Labs often use fewer tubes than a solvent bottle's cap has ports, and this part closes a port that is left over. The port is 1/4-28 and 8.4 mm deep to a flat floor with a 3.3 mm hole in it. Counting up from the floor, the bore is 5.5 mm at first and the full thread starts at 2.8 mm.

The part must seal vapour at 0.3 bar when tightened by finger to about 150 N mm, and come out again without tools. Fittings on either side stand 11.6 mm away, centre to centre, and their heads are up to 10.5 mm across; from 22 mm up, one may carry a valve 12.2 mm wide. Water, ethanol, methanol and acetonitrile touch it, at 4 to 40 °C. Three go with each cap, 15,000 a year.

The surest place to seal is the port's floor, so the plug ends in a solid nose with a flat face 5.1 across. That covers the 3.3 hole with a ring 0.9 wide. The nose is 2 mm long and the thread takes another 1.1 to reach full size. Full thread therefore starts 3.1 above the floor, clear of the port's at 2.8.

ETFE stands all four solvents and, unlike PTFE, can be injection moulded with its thread. Two jaws form the thread. The cavity half forms the whole sealing face, so no parting line crosses it.

The head is 10 across and 10.8 long with 36 flutes for the fingers, and leaves at least 1.3 to the fittings beside it and 0.6 to the valve. Head and shank are cored from above down to the nose, which keeps thick sections from sinking.

The part in CadQuery (millimetres):

```python
"""Plug. A nut closed by a solid nose, which seals on the floor of a spare port.

z = 0 is the nose's root, 2 mm above the port's floor; the sealing face is at z = -2.
"""

from math import radians, tan
import cadquery as cq

DRAFT = 0.6
SLOPE = tan(radians(DRAFT))
UNF_D = 6.35
PORT_DEPTH = 8.4
PASSAGE_D = 3.3
NOSE_L = 2  # the tap stops 1.5 pitches above the floor, so whatever seals there is plain for this length
ENGAGED = PORT_DEPTH - NOSE_L
TIP_D, TIP_L = 5.3, 1.1  # a fitting's tapered tip clears the lead of the tap
HEAD_D = 10
HEAD_H = 10.8
SHANK_L = ENGAGED + 5.3
FLUTES, FLUTE_DEPTH, HEAD_ROUND, HEAD_UNDER_D, HEAD_CHAMFER = 36, 0.35, 0.5, 8.4, 0.45
HEAD_BORE = 5.6
FERRULE_D = 5.1

end = [(PASSAGE_D / 2, 0), (0, 0), (0, -NOSE_L), (FERRULE_D / 2, -NOSE_L)]

top, head_r, chamfer_z = SHANK_L + HEAD_H, HEAD_D / 2, SHANK_L + HEAD_CHAMFER
top_edge, root = (head_r - HEAD_H * SLOPE, top), (UNF_D / 2, SHANK_L)

flute = cq.Solid.extrudeLinear(
    cq.Workplane("XY", origin=(head_r, 0, SHANK_L)).polygon(4, 2 * FLUTE_DEPTH).val(),
    [],
    cq.Vector(-SLOPE, 0, 1) * (HEAD_H + 1),
)
flutes = cq.Workplane("XY").polarArray(0, 0, 360, FLUTES).eachpoint(lambda loc: flute.moved(loc))

root_box = cq.selectors.BoxSelector(
    (-root[0] - 0.1, -root[0] - 0.1, SHANK_L - 0.1),
    (root[0] + 0.1, root[0] + 0.1, SHANK_L + 0.1),
    boundingbox=True,
)
body = (
    cq.Workplane("XZ")
    .polyline([*end, (TIP_D / 2, 0), (UNF_D / 2, TIP_L), root, (HEAD_UNDER_D / 2, SHANK_L), (head_r, chamfer_z),
               top_edge, (HEAD_BORE / 2, top), (HEAD_BORE / 2 - HEAD_H * SLOPE, SHANK_L + 2.5),
               (PASSAGE_D / 2 + SHANK_L * SLOPE, SHANK_L + 1)])
    .close()
    .revolve(360, (0, 0, 0), (0, 1, 0))
    .faces(">Z").edges(cq.selectors.RadiusNthSelector(-1)).fillet(HEAD_ROUND)
    .edges(root_box).fillet(0.4)
    .cut(flutes)
)

result = body
```
